The rear end of a telescopic boom needs closing against dirt and fingers. The outer tube is 150 mm high and 130 mm wide with 6 mm walls, and two side cheeks, 118 mm apart inside, carry its side walls rearward and are cut to follow this part.

When the boom is in, the inner tube stops 6 mm short of the outer tube's end. The boom's pivot lies 116 mm ahead of that end and 105 mm below the tube's underside. The driver's tiller passes close behind, so nothing may stand further than 290 mm from the pivot. No load acts on it beyond knocks. It lives outdoors at times, and 200 a year are wanted.

With only knocks to resist, 3 mm S235 sheet is enough. One strip, 118 mm wide, makes floor, back and sloping top with two bends, so only its edges along the cheeks need welding. It is then powder-coated with the boom.

The back stands 36.5 mm behind the tube. A square top corner there would swing at about 297 mm from the pivot, over the limit. The top therefore slopes at 45 degrees from the back to the tube's upper edge, which brings the furthest point to 280 mm. The bends have an inside radius of 3 mm, one sheet thickness. The cap's underside lies flush with the tube's, and its lower edge starts 1 mm behind the tube's end.

CAD program (build123d, mm):

```python
"""Tail cap."""

import math
from collections import namedtuple
from build123d import *

BOOM_W = 180  # the tubes' middle above the pivot
OUTER_H = 150
OUTER_Y = 65
OUTER_WALL = 6
OUTER_TO = 116
OUTER_TOP, OUTER_BOTTOM = BOOM_W + OUTER_H / 2, BOOM_W - OUTER_H / 2
TAIL_L, TAIL_T = 35, 3
Z = Vector(0, 0, 1)
Eye = namedtuple("Eye", "x y r")


def polar(r, degrees, centre=(0, 0)):
    return centre[0] + r * math.cos(math.radians(degrees)), centre[1] + r * math.sin(math.radians(degrees))


def bearing_of(a, b):
    return math.degrees(math.atan2(b[1] - a[1], b[0] - a[0]))


def outline(*corners):
    """A face from its corners, anticlockwise: (x, y), (x, y, corner radius), or an Eye that the outline wraps round."""
    runs = []
    for a, b in zip(corners, corners[1:] + corners[:1]):
        ra, rb = (c.r if isinstance(c, Eye) else 0 for c in (a, b))
        normal = bearing_of(a, b) - math.degrees(math.acos((ra - rb) / math.dist(a[:2], b[:2])))
        runs.append([Vector(*polar(ra, normal, a)), Vector(*polar(rb, normal, b))])
    ways = [(b - a).normalized() for a, b in runs]
    arcs = []
    for k, corner in enumerate(corners):
        if len(corner) == 3 and corner[2]:
            if not isinstance(corner, Eye):
                cut = corner[2] * math.tan(math.radians(ways[k - 1].get_angle(ways[k])) / 2)
                runs[k - 1][1] -= ways[k - 1] * cut
                runs[k][0] += ways[k] * cut
            arcs.append(k)
    edges = [Edge.make_line(a, b) for a, b in runs] + [Edge.make_tangent_arc(runs[k - 1][1], ways[k - 1], runs[k][0]) for k in arcs]
    return Face(Wire.combine(edges)[0])


def folded(line, t):
    """The section of a sheet folded along a mid line; every inside radius is one thickness."""
    points = [Vector(*p) for p in line]
    ways = [(b - a).normalized() for a, b in zip(points, points[1:])]
    left, right = [], []
    for p, a, b in zip(points, ways[:1] + ways, ways + ways[-1:]):
        step, turn = Z.cross(a + b) * (t / 2 / (1 + a.dot(b))), a.cross(b).Z
        radii = (0, 0) if abs(turn) < 1e-6 else (t, 2 * t) if turn > 0 else (2 * t, t)
        left.append(((p + step).X, (p + step).Y, radii[0]))
        right.append(((p - step).X, (p - step).Y, radii[1]))
    return outline(*right, *left[::-1])


TAIL_LINE = [(OUTER_TO + 1, OUTER_BOTTOM + TAIL_T / 2), (OUTER_TO + TAIL_L, OUTER_BOTTOM + TAIL_T / 2),
             (OUTER_TO + TAIL_L, OUTER_TOP - TAIL_L - 1), (OUTER_TO + 1.2, OUTER_TOP - 2.2)]

with BuildPart() as cap:
    extrude(folded(TAIL_LINE, TAIL_T), OUTER_Y - OUTER_WALL, both=True)

result = cap.part
```
